Lower tray of a hinged photomask box; 10,000 a year. Datum: box centre at bench level, front at −y, in mm.

Mask: 152×152×6.35, 323 g, underside at z 17.15, total side play under 1, touched only within 5 of its edge. A 149×122 pellicle hangs 6.5 below.

Lid: rim 200 square, corners R21, meets at z 20; rebate 1.3 in, 2.8 high. Tongues at x ±52, y −94.8 catch at z 12 under hoods 19.5 wide, 14.8 deep. Lugs, 3 thick, at x ±48.5, ±55, ±61.5 turn on 3 mm pins at y 107, z 19. Clamp noses dip to z 21.1, ±61 along each edge.

Release bar: hollow blocks (10.4×3.9 inside, 2.1 holes) at x ±24.5, y −100, z 13.5; pads at x ±52 press 2 inward, each with a plunger, 2.2 wide and from z 8.4 to 11.8, that goes through the wall and pushes the tongue off its tooth.

Box below: ridge 186 square, 2 high. Design stack load 35 N. Dissipative, see-through, washed at 50 °C.

Seeing the mask and draining its charge point to clear dissipative polycarbonate, and this many ribs and catches to injection moulding. The floor is 2.4 mm thick, the walls about 2.2.

The pellicle leaves almost no width for a ledge on two sides, so the mask lies on eight pips, 1.2 mm across and 2 mm inside its edge. Guides hold it with about 0.4 mm a side and slope outward at the top to catch it. The front and back rails are notched for the clamp noses.

A lip 2.5 mm high fits the lid's rebate and turns in round two latch pockets, which keeps their wear and their windows outside the mask's room. Each tooth bites 0.8 mm into its tongue and has a 35 degree ramp. Ribs stop the pads; cross-shaped keys and 2 mm pegs, heat-staked, hold the release bar.

Three 3 mm cheeks per hinge leave the lugs 0.25 mm a side and run down to the foot, so the box resists tipping. One front slide forms windows, guards and pegs; side pins core the hinges.

CAD program (FreeCAD, mm):

```python
"""Base."""

from math import pi, radians, sin, tan

import FreeCAD as App
import Part
from FreeCAD import Vector

MASK = 152
MASK_T = 6.35
MASK_R = 2.5
MASK_TOP = 23.5
NEST, SEAT_Z = MASK + 0.8, MASK_TOP - MASK_T
PIP_IN, PIP_AT, PIP_D, PIP_H = 74, 64, 1.2, 0.6  # 2 mm inside the edge, clear of a 149 x 122 pellicle
SIZE, CORNER_R, WALL, RIB, THIN = 200, 21, 2.4, 1.5, 1.2
HALF = SIZE / 2
DRAFT, RIB_DRAFT, EDGE_R, COVE_R, ROOT_R = 2, 0.5, 2, 1, 0.5
WALL_INSET, ROOM_INSET = 1, 3
LIP_INSET, LIP_H, LIP_PLAY = 1.6, 2.5, 0.3  # dust joint: the rims close in front of a lip
STACK_INSET = 7
STACK_H = 2
STACK_PLAY = 0.3
IN_WALL = HALF - LIP_INSET  # where ribs and bosses root in the wall
PEG_D = 2
PEG_GRIP = 1.6
PEG_HEAD_D = 3.6
PEG_HEAD_H = 1
RIM, BAND_Z, BUMPER_Z, STEP_Z = 20, 16, 11.5, 6
FOOT_INSET, BUMPER_INSET, BUMPER_FROM, SEAM_AT = 3.8, 0.5, 68, 29
SOLE_Y, SOLE_W, SOLE_T = -95, 31, 3.8
FLOOR_Z, LEDGE_Z = STACK_H + STACK_PLAY + WALL, STEP_Z + WALL
FENCE, FENCE_Z, RAIL_L, RAIL_Z = 155, 20, 140, 21.5
GUIDE_AT, GUIDE_Z, GUIDE_T, GUIDE_OUT, LEAD_IN = 57, 24, 2, 87, 3
END_GUIDE_Z, END_MOUTH = 25, 79.5
SIDE_RAIL_X, SIDE_RAIL_L, SIDE_RAIL_Z = 83.2, 146, 14
STUD_X, STUD_PITCH, STUD_L, STUD_W, STUD_Z = 85.5, 35, 7, 3, 18.5
NOTCH_W, NOTCH_Z = 30, 12  # room for a finger or a mask pick on each side
LOW_STUD_Z = 13.5  # the middle studs lie under that finger
BACK_RAIL_Y, RETURN_X, RETURN_L, POST_AT, POST_L = 84, 75, 8, 112, 5
LID_H = 16
HINGE_X, HINGE_Y, HINGE_W = 55, 107, 16
HINGE_Z = (RIM + LID_H + STACK_H) / 2  # at half height, so that the open lid lies on the bench
PIN_D = 3
LUG_T, LUG_R, END_PLAY = 3, 4, 0.25
LUG_PITCH = (HINGE_W - LUG_T) / 2
CHEEK_T = LUG_PITCH - LUG_T - 2 * END_PLAY
LATCH_X, CELL_W, CELL_L, CELL_R, POCKET_T = 52, 19.5, 14.8, 0.8, 2.7
TONGUE_Y = -94.8
GUARD_W, GUARD_T = 23, 1.5
TOOTH_W, TOOTH_Z, TOOTH_H, LAND, BITE, RAMP = 4, 12, 4.5, 0.3, 0.8, 35
WINDOW_W, WINDOW_IN, SILL_Z = 5, 6.6, 8.2
BAR_Z, LEAF_H = 13.5, 5
LEAF_T, LEAF_GAP = 1.4, 2.6
BLOCK_X, BLOCK_W, BLOCK_H, BLOCK_WALL = 24.5, 13, 6.5, 1.3
LEAF_ROOT = BLOCK_X + BLOCK_W / 2
PAD_W = 19
PAD_H = 10
PAD_TOP = 18
LEAF_MID = (LEAF_ROOT + LATCH_X - PAD_W / 2) / 2
PAD_BEND, PAD_STOP_AT = 7.5, 8  # a pressed pad tilts so far about the middle of its leaf, onto two ribs
KEY_H = 2
KEY_PLAY = 0.1
NOSE_AT = 61
NOSE_T = 2.2
ALONG_Y, TO_FRONT = App.Rotation(Vector(0, 0, 1), 90), App.Rotation(Vector(1, 0, 0), 90)


def pos(x, y=0, z=0):
    """A place that is not turned."""
    return App.Placement(Vector(x, y, z), App.Rotation())


def turned(angle):
    """The origin, turned about Z."""
    return App.Placement(Vector(0, 0, 0), App.Rotation(Vector(0, 0, 1), angle))


def pair(x, y=0, z=0):
    """A place left and right of the middle."""
    return [pos(-x, y, z), pos(x, y, z)]


def sides(y, turns=(0, 180)):
    """Two places on each side wall, y before and behind its middle, with x pointing outward."""
    return [turned(turn) * pos(0, at) for turn in turns for at in (-y, y)]


def copies(shape, places, rotation=App.Rotation()):
    """The shape, rotated and then set at each of the places."""
    turn = App.Placement(Vector(0, 0, 0), rotation)
    return [shape.transformed((place * turn).toMatrix()) for place in places]


def outline(corners, z=0):
    """A closed wire at height z through corners (x, y) or (x, y, radius)."""
    points = [Vector(c[0], c[1], z) for c in corners]
    count = len(points)
    starts, ends, arcs = [], [], []
    for i, corner in enumerate(corners):
        point = points[i]
        radius = corner[2] if len(corner) == 3 else 0
        if radius == 0:
            starts.append(point)
            ends.append(point)
            arcs.append(None)
            continue
        back = (points[i - 1] - point).normalize()
        ahead = (points[(i + 1) % count] - point).normalize()
        half = back.getAngle(ahead) / 2
        inward = (back + ahead).normalize()
        start = point + back * (radius / tan(half))
        end = point + ahead * (radius / tan(half))
        starts.append(start)
        ends.append(end)
        arcs.append(Part.Arc(start, point + inward * (radius / sin(half) - radius), end).toShape())
    edges = []
    for i in range(count):
        if arcs[i] is not None:
            edges.append(arcs[i])
        edges.append(Part.LineSegment(ends[i], starts[(i + 1) % count]).toShape())
    return Part.Wire(edges)


def rectangle(width, length, radius, z):
    """A centred rectangle at height z, with rounded corners if radius is not 0."""
    x, y = width / 2, length / 2
    return outline([(-x, -y, radius), (x, -y, radius), (x, y, radius), (-x, y, radius)], z)


def block(width, length, radius, z0, z1, taper=0):
    """A centred block with its nominal size at z0, drafted from there to z1."""
    inset = abs(z1 - z0) * tan(radians(taper))
    far_radius = radius - inset if radius else 0
    return Part.makeLoft([rectangle(width, length, radius, z0),
                          rectangle(width - 2 * inset, length - 2 * inset, far_radius, z1)], True, True)


def slab(inset, z0, z1):
    """The box's outline, set in by inset at z0 and drafted from there to z1."""
    return block(SIZE - 2 * inset, SIZE - 2 * inset, CORNER_R - inset, z0, z1, DRAFT)


def fence(width, length, radius, z0, z1, thick=RIB):
    """A closed rib round a room of width x length, drafted from its root at z0 to its edge at z1."""
    root = thick + abs(z1 - z0) * tan(radians(RIB_DRAFT))
    body = block(width + 2 * root, length + 2 * root, radius + root, z0, z1, RIB_DRAFT)
    return body.cut(block(width, length, radius, z1, z0, RIB_DRAFT))


def fin(corners, thick, root):
    """A rib in the XZ plane through corners (x, z) or (x, z, radius), thickest at z = root and drafted from there."""
    xs, zs = [c[0] for c in corners], [c[1] for c in corners]
    width, high = max(xs) - min(xs), max(zs) - min(zs) + 1
    body = block(width, thick, 0, root, root + high, RIB_DRAFT)
    body = body.fuse(block(width, thick, 0, root, root - high, RIB_DRAFT))
    body = body.translated(Vector((min(xs) + max(xs)) / 2, 0, 0))
    profile = Part.Face(outline(corners, -thick)).extrude(Vector(0, 0, 2 * thick))
    return body.common(copies(profile, [pos(0)], TO_FRONT)[0])


def upright(start, end, top, radius=0.5, thick=RIB + 0.2):
    """A straight rib on the base's floor, with rounded shoulders."""
    return fin([(start, FLOOR_Z), (end, FLOOR_Z), (end, top, radius), (start, top, radius)], thick, FLOOR_Z)


def notch(width, bottom, thick):
    """What is cut from the top of ribs that lie within thick of each other."""
    return fin([(-width / 2, bottom, 0.5), (width / 2, bottom, 0.5), (width / 2 + 1, END_GUIDE_Z), (-width / 2 - 1, END_GUIDE_Z)],
               thick, END_GUIDE_Z)


def cell_walls(z0, z1, thick):
    """The walls round both latches, which are trimmed to the room of their shell."""
    return Part.makeCompound(copies(fence(CELL_W, 2 * CELL_L, CELL_R, z0, z1, thick), pair(LATCH_X, -HALF)))


def on(edges, z):
    """The edges that lie at one height."""
    return [e for e in edges if all(abs(v.Z - z) < 0.01 for v in e.Vertexes)]


def peg(length, staked):
    """Stands on z = 0. Staked, it has a head at length; as moulded, it is plain, and longer by that head's volume."""
    head = Part.makeCylinder(PEG_HEAD_D / 2, PEG_HEAD_H)
    head = head.makeFillet(PEG_HEAD_H / 2, on(head.Edges, PEG_HEAD_H))
    if staked:
        return Part.makeCylinder(PEG_D / 2, length).fuse(head.translated(Vector(0, 0, length)))
    return Part.makeCylinder(PEG_D / 2, length + head.Volume / (pi * PEG_D ** 2 / 4))


def make_window():
    """The opening under a latch tooth, through which the plunger works."""
    window = block(WINDOW_W, TOOTH_Z - SILL_Z + 0.1, 0, 0, -WINDOW_IN, RIB_DRAFT)
    return copies(window, [pos(0, -HALF, (TOOTH_Z + SILL_Z) / 2)], TO_FRONT)[0]


staked = True

foot, edge, in_fence = HALF - FOOT_INSET - WALL, NEST / 2 - 0.1, (FENCE + RIB) / 2
buttress = fin([(foot, 0), (HALF - FOOT_INSET + 1, 0, 1), (HALF - 0.6, STEP_Z), (HALF - 0.2, BAND_Z),
                (foot, BAND_Z)], GUIDE_T, BAND_Z)
guide = fin([(edge, FLOOR_Z), (GUIDE_OUT, FLOOR_Z), (GUIDE_OUT, SIDE_RAIL_Z + 2, 3), (GUIDE_OUT - 5, GUIDE_Z, 1.5),
             (in_fence, GUIDE_Z, 1), (edge, GUIDE_Z - LEAD_IN)], GUIDE_T, FLOOR_Z)
end_guide = fin([(edge, FLOOR_Z), (END_MOUTH + 0.6, FLOOR_Z), (END_MOUTH + 0.6, END_GUIDE_Z), (END_MOUTH, END_GUIDE_Z),
                 (edge, GUIDE_Z - LEAD_IN)], GUIDE_T, FLOOR_Z)
seam = fin([(IN_WALL, STEP_Z), (HALF - 0.9, STEP_Z), (HALF - 0.2, BAND_Z), (IN_WALL, BAND_Z)], RIB, BAND_Z)
nose, top = TONGUE_Y + BITE, TOOTH_Z + TOOTH_H
tooth = fin([(-IN_WALL, TOOTH_Z - 1), (nose, TOOTH_Z - 1), (nose, TOOTH_Z + LAND),
             (nose - (TOOTH_H - LAND) * tan(radians(RAMP)), top), (-IN_WALL, top)], TOOTH_W, TOOTH_Z)
room = slab(ROOM_INSET, RIM + LIP_H, LEDGE_Z).fuse(slab(FOOT_INSET + WALL, LEDGE_Z, FLOOR_Z))
pockets = cell_walls(FLOOR_Z, RIM + LIP_H, POCKET_T).common(room)
slit = copies(notch(STUD_W, 0, 2 * STUD_W), [pos(STUD_W)], ALONG_Y)[0]
stud, low_stud = [fence(STUD_W, STUD_L, 0.8, FLOOR_Z, z, THIN).cut(slit) for z in (STUD_Z, LOW_STUD_Z)]
crown = HINGE_Z + LUG_R
cheek = fin([(foot, STEP_Z + 1), (foot, 0), (HINGE_Y + 1, 0, 2), (HINGE_Y + LUG_R + 0.2, RIM), (HINGE_Y + LUG_R - 1, crown, 2),
             (HINGE_Y - LUG_R + 1, crown, 2), (HINGE_Y - LUG_R - 0.5, RIM), (IN_WALL, RIM), (IN_WALL, STEP_Z + 1)], CHEEK_T, RIM)

# Tray: corner bumpers, wall, rim band, lip and foot
base = slab(BUMPER_INSET, BAND_Z, BUMPER_Z)
base = base.cut(Part.makeBox(SIZE, 2 * BUMPER_FROM, 2 * RIM, Vector(-HALF, -BUMPER_FROM, -RIM)))
base = base.cut(Part.makeBox(2 * BUMPER_FROM, SIZE, 2 * RIM, Vector(-BUMPER_FROM, -HALF, -RIM)))
base = base.fuse([slab(WALL_INSET, BAND_Z, STEP_Z), slab(0, RIM, BAND_Z), slab(LIP_INSET, RIM, RIM + LIP_H),
                  slab(FOOT_INSET, STEP_Z, 0)]).removeSplitter()
base = base.makeFillet(EDGE_R, on(base.Edges, 0))
ribs = copies(buttress, sides(BUMPER_FROM)) + copies(seam, sides(SEAM_AT))
ribs += copies(buttress, [a * b for a in pair(LATCH_X) for b in pair((GUARD_W - GUARD_T) / 2)], ALONG_Y.inverted())
sole = block(SOLE_W, SOLE_T, 0, STEP_Z, 0, DRAFT).translated(Vector(0, SOLE_Y, 0))
base = base.fuse(ribs + [sole]).removeSplitter()
base = base.cut(room).removeSplitter()
base = base.makeFillet(COVE_R, on(base.Edges, FLOOR_Z))
base = base.cut(slab(STACK_INSET - STACK_PLAY, 0, STACK_H + STACK_PLAY))

# Nest: a fence, raised at front and back and notched there for the retainers; eight guides; eight supports
rail = upright(-RAIL_L / 2, RAIL_L / 2, RAIL_Z, 1, RIB + 0.1)
base = base.fuse([fence(FENCE, FENCE, MASK_R + 1, FLOOR_Z, FENCE_Z)]
                 + copies(rail, [pos(0, -in_fence), pos(0, in_fence)])).removeSplitter()
base = base.cut(copies(notch(NOSE_T + 2, FENCE_Z - 0.5, 2 * RIB), pair(NOSE_AT, -in_fence) + pair(NOSE_AT, in_fence)))
support = upright(PIP_IN - 2, in_fence, SEAT_Z - PIP_H, thick=GUIDE_T + 0.2)
support = support.fuse(Part.makeCone(PIP_D / 2 + 0.3, PIP_D / 2, PIP_H, Vector(PIP_IN, 0, SEAT_Z - PIP_H)))
base = base.fuse(copies(guide, sides(GUIDE_AT)) + copies(end_guide, sides(GUIDE_AT, (90, 270)))
                 + copies(support, sides(PIP_AT, (0, 90, 180, 270)))).removeSplitter()
floor = max([f for f in base.Faces if abs(f.CenterOfMass.z - FLOOR_Z) < 0.01], key=lambda f: f.Area)
base = base.makeFillet(ROOT_R, floor.Edges)

# Floor stiffeners: corner posts, side rails with studs that are slit to drain, and a back rail that is tied to the hinges
posts = copies(upright(-POST_L / 2, POST_L / 2, STUD_Z, 1, GUIDE_T),
               [turned(angle) * pos(POST_AT) for angle in (45, 135, 225, 315)])
side_rails = copies(upright(-SIDE_RAIL_L / 2, SIDE_RAIL_L / 2, SIDE_RAIL_Z, 1), pair(SIDE_RAIL_X), ALONG_Y)
base = base.fuse(posts + side_rails).removeSplitter()
base = base.cut(copies(notch(NOTCH_W, NOTCH_Z, SIDE_RAIL_X - in_fence + 2 * RIB),
                       pair((SIDE_RAIL_X + in_fence) / 2), ALONG_Y))
studs = copies(low_stud, [turned(angle) * pos(STUD_X) for angle in (0, 180)])
studs += copies(stud, [turned(angle) * pos(STUD_X, y) for angle in (0, 180) for y in (-STUD_PITCH, STUD_PITCH)])
base = base.fuse(studs).removeSplitter()
back_rail = copies(upright(-RETURN_X, RETURN_X, FENCE_Z), [pos(0, BACK_RAIL_Y)])
back_rail += copies(upright(-RIB, RETURN_L, FENCE_Z + 1, 1), pair(RETURN_X, BACK_RAIL_Y), ALONG_Y)
back_rail += copies(upright(BACK_RAIL_Y, IN_WALL - 0.5, RIM - 1),
                    [a * b for a in pair(HINGE_X) for b in pair(HINGE_W / 2)], ALONG_Y)
base = base.fuse(back_rail).removeSplitter()

# Latch pockets: the rim and its lip turn in and run round them. In each, a tooth stands over the plunger's window
base = base.fuse(pockets).removeSplitter()
base = base.cut(copies(block(CELL_W + 2 * (THIN + LIP_PLAY), 2 * (CELL_L + THIN + LIP_PLAY), CELL_R + THIN + LIP_PLAY,
                             RIM, RIM + LIP_H, -DRAFT), pair(LATCH_X, -HALF)))
base = base.fuse(copies(tooth, pair(LATCH_X), ALONG_Y)).removeSplitter()
base = base.cut(copies(make_window(), pair(LATCH_X)))

# Guards round the pads, notched for the leaves; stop ribs behind the pads; seats, keys and pegs for the release bar
pads = pair(LATCH_X, -HALF, (STEP_Z + RIM) / 2)
inner_w, inner_h = GUARD_W - 2 * GUARD_T, RIM - STEP_Z - 2 * GUARD_T
guards = []
for amount, taper in ((LEAF_GAP + LEAF_T, 1), (-LIP_INSET, 0)):
    outer = copies(block(GUARD_W, RIM - STEP_Z, 0, 0, amount, taper), pads, TO_FRONT)
    inner = copies(block(inner_w, inner_h, 0, 0, amount, -taper), pads, TO_FRONT)
    gap = copies(block(2 * LATCH_X, LEAF_H + 1, 0, 0, amount, -taper), [pos(0, -HALF, BAR_Z)], TO_FRONT)
    guards += [Part.makeCompound(outer).cut(inner + gap)]
base = base.fuse(guards).removeSplitter()
base = base.cut(copies(block(inner_w, inner_h, 0, 0, -WALL_INSET), pads, TO_FRONT))
stops = []
for x in (LATCH_X - PAD_STOP_AT, LATCH_X + PAD_STOP_AT):
    travel = (x + RIB / 2 - LEAF_MID) * tan(radians(PAD_BEND))
    stops += copies(block(RIB, PAD_H, 0, 0, LIP_INSET + LEAF_GAP - travel, RIB_DRAFT),
                    pair(x, -IN_WALL, PAD_TOP - PAD_H / 2), TO_FRONT)
base = base.fuse(stops).removeSplitter()
seats = copies(block(BLOCK_W + 1, BLOCK_H + 1, 1, 0, LIP_INSET), pair(BLOCK_X, -IN_WALL, BAR_Z), TO_FRONT)
base = base.fuse(seats).removeSplitter()
key = block(BLOCK_W - 2 * (BLOCK_WALL + KEY_PLAY), RIB, 0, 0, KEY_H, RIB_DRAFT)
key = key.fuse(block(RIB, BLOCK_H - 2 * (BLOCK_WALL + KEY_PLAY), 0, 0, KEY_H, RIB_DRAFT)).removeSplitter()
bar_places = pair(BLOCK_X, -HALF, BAR_Z)
base = base.fuse(copies(key, bar_places, TO_FRONT)).removeSplitter()
base = base.fuse(copies(peg(LEAF_GAP + PEG_GRIP, staked), bar_places, TO_FRONT)).removeSplitter()

# Hinge cheeks, which run down the wall to the foot like the other buttresses
cheeks = copies(cheek, [a * pos(x) for a in pair(HINGE_X + LUG_PITCH / 2) for x in (-LUG_PITCH, 0, LUG_PITCH)], ALONG_Y)
base = base.fuse(cheeks).removeSplitter()
base = base.cut(Part.makeCylinder(PIN_D / 2, SIZE, Vector(-HALF, HINGE_Y, HINGE_Z), Vector(1, 0, 0)))

result = base.removeSplitter()
Part.show(result)
```
